- This part braces the back of a lift mast against leaning sideways. With two upright cheeks it shares a shear of up to 3 kN.
- Heights are from the floor; x is from the mast's middle.
- The cheeks' inner faces are 225 apart.
- Two shelves, each 20 thick, join them: undersides at 522 and 1,296. Their rear edges are flush, and each has M8 threads at x = ±40 and ±80, at mid-thickness.
- A ball screw runs up the middle in front of it. Its nut, 62 across, travels from 602 to 1,212 and must be reached from behind for its screws and for grease.
- Below the lower shelf a servo and its coupling come out to the rear: keep clear below 510.
- Inside a dry cabinet; 200 a year.

A flat plate across the shelves' rear edges does the bracing, so I laser-cut it from 6 mm S235 and coat it. No folds are needed.

It is 220 mm wide, which leaves 2.5 mm to each cheek, so it never has to be forced between them. It runs from 519 to 1,319 mm: 3 mm past each shelf, and clear of the servo's way out.

Eight 9 mm holes take the M8 screws, in rows at 532 and 1,306 mm.

The nut has to be reached, but one long slot would leave only two long, narrow strips. I cut three windows of 110 x 100 mm instead, centred at 700, 900 and 1,100 mm. Full-width bands 100 mm high stay between them, and 55 mm stays on each side. The windows' corners have a radius of 25 mm. The lift is run until the nut stands at a window.

The model, in FreeCAD:

```python
"""Mast web, drawn flat: x is from the mast's middle, and y is the height from the floor. It ends above the coupling, so that the servo, whose brake holds the lift up, comes out to the rear while the lift rests on its buffers."""

import FreeCAD as App
import Part
from FreeCAD import Vector

LIFT_UP = 410
RAIL_X = 125
CHEEK_T = 25
WEB_T, WEB_SCREWS_X = 6, (-80, -40, 40, 80)
SHELF_T = 20
MOTOR_SHELF_Z, BEARING_SHELF_Z, NUT_Z, NUT_BRACKET = 436, 522, 802, (170, 88, 24)
BUFFER = (40, 60)
TOP_SHELF_Z = NUT_Z + NUT_BRACKET[2] + LIFT_UP + BUFFER[1]
BETWEEN_CHEEKS = 2 * RAIL_X - CHEEK_T
CLEARANCE = {3: 3.4, 4: 4.5, 5: 5.5, 6: 6.6, 8: 9, 10: 11, 12: 13.5}


def block(width, height, z0, z1, x=0, y=0, radius=0):
    box = Part.makeBox(width, height, z1 - z0, Vector(x - width / 2, y - height / 2, z0))
    if not radius:
        return box
    upright = [e for e in box.Edges if e.BoundBox.ZLength > (z1 - z0) / 2]
    return box.makeFillet(radius, upright)


def rounds(places, d, t):
    """Round holes through a sheet."""
    return [Part.makeCylinder(d / 2, t, Vector(x, y, 0)) for x, y in places]


SHELVES_Z = (MOTOR_SHELF_Z, BEARING_SHELF_Z, TOP_SHELF_Z)
WEB_SCREWS = [(x, z + SHELF_T / 2) for z in SHELVES_Z[1:] for x in WEB_SCREWS_X]

low, high = BEARING_SHELF_Z - 3, TOP_SHELF_Z + SHELF_T + 3
web = block(BETWEEN_CHEEKS - 5, high - low, 0, WEB_T, y=(low + high) / 2, radius=4)
for z in (700, 900, 1100):  # ways for the nut's screws and the grease gun
    web = web.cut(block(110, 100, 0, WEB_T, y=z, radius=25))
web = web.cut(rounds(WEB_SCREWS, CLEARANCE[8], WEB_T))

result = web
Part.show(result)
```
